Two building blocks of a small vehicle lie face to face, each with a groove in the touching face. Neither has a stud there, so a loose connector has to lock them.

The grooves are 4 mm round with a 3 mm mouth. They are at least 3.2 mm deep, and each is open at one end or both. The open ends are flared by 0.3 mm a side over the last 0.6 mm, so that a tight connector can be started by hand. They run in line, and overlap over 15 mm. The faces must touch without a gap, and nothing may stand out at the ends. The connector is pushed in lengthwise by hand, and has to stay put while the vehicle is carried about. It should keep the blocks from turning against each other. Use is indoors, with frequent rebuilding. The yearly need is 3,000.

A short stud would hold the faces together, but would let the blocks rock. The connector therefore fills the whole 15 mm overlap and guides both grooves along it, up to the flares.

Its section is two rail heads back to back on a common neck. Each head is 4.08 mm wide, 0.08 mm more than the groove, so it grips along its length. The neck is 2.9 mm wide and passes the 3 mm mouth freely. Each side is 3 mm high with a flat top, which leaves 0.2 mm over the floor of the shallow groove, so the faces can close.

I mould it in acetal, which slides under this grip and springs back after rebuilding. The section is the same from end to end, so the mould halves open along it and need no slides.

CAD program (OpenSCAD, mm):

```openscad
// Strip.

$fn = 96;

GRID = 15;
GROOVE = 4;
GROOVE_MID = 2.1;
STUD_H = 3;
NECK = 2.9;
GRIP = 0.08;  // a stud is this much wider than its groove; both are gauged to 0.02

// The section of grooves and studs, from the face at y = 0 inward.
module keyhole(d, neck, depth) {
    intersection() {
        union() {
            translate([0, GROOVE_MID]) circle(d = d);
            translate([-neck / 2, 0]) square([neck, GROOVE_MID]);
        }
        translate([-GRID / 2, 0]) square([GRID, depth]);
    }
}

// Two rails back to back along x, each of which grips in a groove.
module strip() {
    rotate([90, 0, 90])
        linear_extrude(height = GRID, center = true)
            union() {
                keyhole(GROOVE + GRIP, NECK, STUD_H);
                mirror([0, 1]) keyhole(GROOVE + GRIP, NECK, STUD_H);
            }
}

strip();
```
